A servo motor drives a ball screw through a coupling. This piece holds motor and fixed bearing unit in line and carries the screw's thrust to the base.

Datum: x from the screw's shoulder toward the motor; axis at y = 0, z = 45.
- Bearing unit: flange face at x = 15, pilot 40 in diameter and 17 long, four M5 on a 50 circle at 45°.
- Motor: face at x = 94, pilot 50 x 3, four M4 on a 70 circle at 45°.
- Between them: a lock nut 28 across, then a 34 mm coupling from x = 48 to 86, whose clamp screws are worked from above.
- Base: pocket 64 wide, floor at z = 14, with M5 threads at x = 38 and 72, y = ±25, and 5 mm dowels at x = 55, y = ±25.
- The carriage passes over at z = 80, and the bellows that trail from it at z = 77.
- Thrust 1,080 N; an overrun pushes toward the motor with about 8 kN, estimated.
- No shims at assembly. 600 a year.

Alignment without shims decides how this is made. One 40 mm bore runs the whole length, locates the bearing unit and leaves 3 mm round the coupling. The motor's 50 mm pilot seat is cut in the same set-up, from the motor's end, so both share one axis.

The block is 6061-T6, 62 mm wide in the 64 mm pocket, with its top at z = 75, 5 mm under the carriage and 2 mm under the bellows. A window 36 mm wide, from x = 40 to 86, opens the top half and gives a key access to the coupling.

The four M5 fixing screws stand beside the bore, with 2.25 mm of metal between. Their counterbores are 21 mm deep, which suits 50 mm screws. Two dowels set the block's place on the base.

An 8 kN blow acts 31 mm above the floor and tips the block about its motor end. That puts about 1.9 kN into each of the two front screws, which M5 can carry. Anodised black.

CAD program (FreeCAD, mm):

```python
"""Drive housing."""

import math
import FreeCAD as App
import Part
from FreeCAD import Vector

EDGE = 0.5  # lead-in of bores
AXIS_Z = 45  # height of the ball screw
FK_FLANGE_T = 15
FK_PILOT = 40
FK_PCD = 50
MOTOR_AT = 94  # the motor's face from the screw's shoulder
HOUSING_W, HOUSING_LOW, HOUSING_TOP = 62, 14, 75  # drive housing, between the FK15's flange and the motor
WINDOW, WINDOW_W, WINDOW_R = (40, 86), 36, 8.5  # over the coupling
HOUSING_SCREW_XS, HOUSING_SCREW_Y, HOUSING_SINK, HOUSING_DOWEL_X = (38, 72), 25, 21, 55  # its fixing
MOTOR_PILOT = 50
MOTOR_PILOT_L = 3
MOTOR_PCD = 70
SIDES = (-1, 1)
PITCH = {3: 0.5, 4: 0.7, 5: 0.8, 6: 1, 8: 1.25, 10: 1.5}
CORE = {3: 2.5, 4: 3.3, 5: 4.2, 6: 5, 8: 6.8, 10: 8.5}
CLEARANCE = {3: 3.4, 4: 4.5, 5: 5.5, 6: 6.6, 10: 11}
COUNTERBORE = {5: 9.5, 6: 11, 10: 17}
SLIP = 0.02
REAM_STOCK, REAM_RUNOUT, DOWEL_LEAD = 0.2, 1.5, 0.4
DOWN, UP, EAST, WEST = Vector(0, 0, -1), Vector(0, 0, 1), Vector(1, 0, 0), Vector(-1, 0, 0)


def holes(
    d,
    depth,
    at,
    way,
    pilot=0,  # drill under a tap or reamer, and its depth
    pilot_depth=0,
    head=0,  # counterbore, and its depth
    sink=0,
    lead=0,  # lead-in chamfer
):
    """Like holes that start at the points `at` and run along `way`."""
    tools = []
    for p in at:
        tools.append(Part.makeCylinder(d / 2, depth, p, way))
        if pilot_depth > depth:
            tools.append(Part.makeCylinder(pilot / 2, pilot_depth, p, way))
        if sink:
            tools.append(Part.makeCylinder(head / 2, sink, p, way))
        if lead:
            tools.append(Part.makeCone(d / 2 + lead, d / 2, lead, p, way))
    return tools


def tapped(m, depth, at, way=DOWN):
    return holes(m, depth, at, way, CORE[m], depth + 3 * PITCH[m])


def clear(m, depth, at, way=DOWN, sink=0):
    return holes(CLEARANCE[m], depth, at, way, head=COUNTERBORE[m] if sink else 0, sink=sink)


def reamed(d, depth, at, way=DOWN):
    return holes(d, depth, at, way, round(d) - REAM_STOCK, depth + REAM_RUNOUT, lead=DOWEL_LEAD)


def bored(d, depth, at, way):
    return holes(d, depth, at, way, lead=EDGE)


def cut_holes(piece, table):
    """Takes a table of holes out of the piece."""
    for tools in table.values():
        for tool in tools:
            piece = piece.cut(tool)
    return piece


def corners(a, b):
    return [(s * a / 2, t * b / 2) for s in SIDES for t in SIDES]


def on_screw(x):
    return [Vector(x, 0, AXIS_Z)]


def bolt_square(x, pcd, axis_z=AXIS_Z):
    """Four holes on a circle about the screw."""
    return [Vector(x, y, axis_z + z) for y, z in corners(pcd / math.sqrt(2), pcd / math.sqrt(2))]


def drive_housing_holes():
    """x runs from the screw's shoulder to the motor's face."""
    return {
        "fixing": clear(5, HOUSING_TOP - HOUSING_LOW, [Vector(x, s * HOUSING_SCREW_Y, HOUSING_TOP) for x in HOUSING_SCREW_XS for s in SIDES], sink=HOUSING_SINK),
        "dowels": reamed(5 + SLIP, 9, [Vector(HOUSING_DOWEL_X, s * HOUSING_SCREW_Y, HOUSING_LOW) for s in SIDES], UP),
        "bore": bored(FK_PILOT + SLIP, MOTOR_AT - FK_FLANGE_T, on_screw(FK_FLANGE_T), EAST),  # takes the FK15's pilot, and the coupling behind it
        "bearing unit screws": tapped(5, 12.5, bolt_square(FK_FLANGE_T, FK_PCD), EAST),
        "motor pilot": bored(MOTOR_PILOT + SLIP, MOTOR_PILOT_L + 1, on_screw(MOTOR_AT), WEST),  # 60 mm servo flange
        "motor screws": tapped(4, 11, bolt_square(MOTOR_AT, MOTOR_PCD), WEST),
    }


block = Part.makeBox(MOTOR_AT - FK_FLANGE_T, HOUSING_W, HOUSING_TOP - HOUSING_LOW, Vector(FK_FLANGE_T, -HOUSING_W / 2, HOUSING_LOW))

window = Part.makeBox(WINDOW[1] - WINDOW[0], WINDOW_W, HOUSING_TOP, Vector(WINDOW[0], -WINDOW_W / 2, AXIS_Z))
window = window.makeFillet(WINDOW_R, [e for e in window.Edges if e.BoundBox.ZLength > 1])
block = block.cut(window)  # reaches the coupling's screws

block = cut_holes(block, drive_housing_holes())

result = block.removeSplitter()
Part.show(result)
```
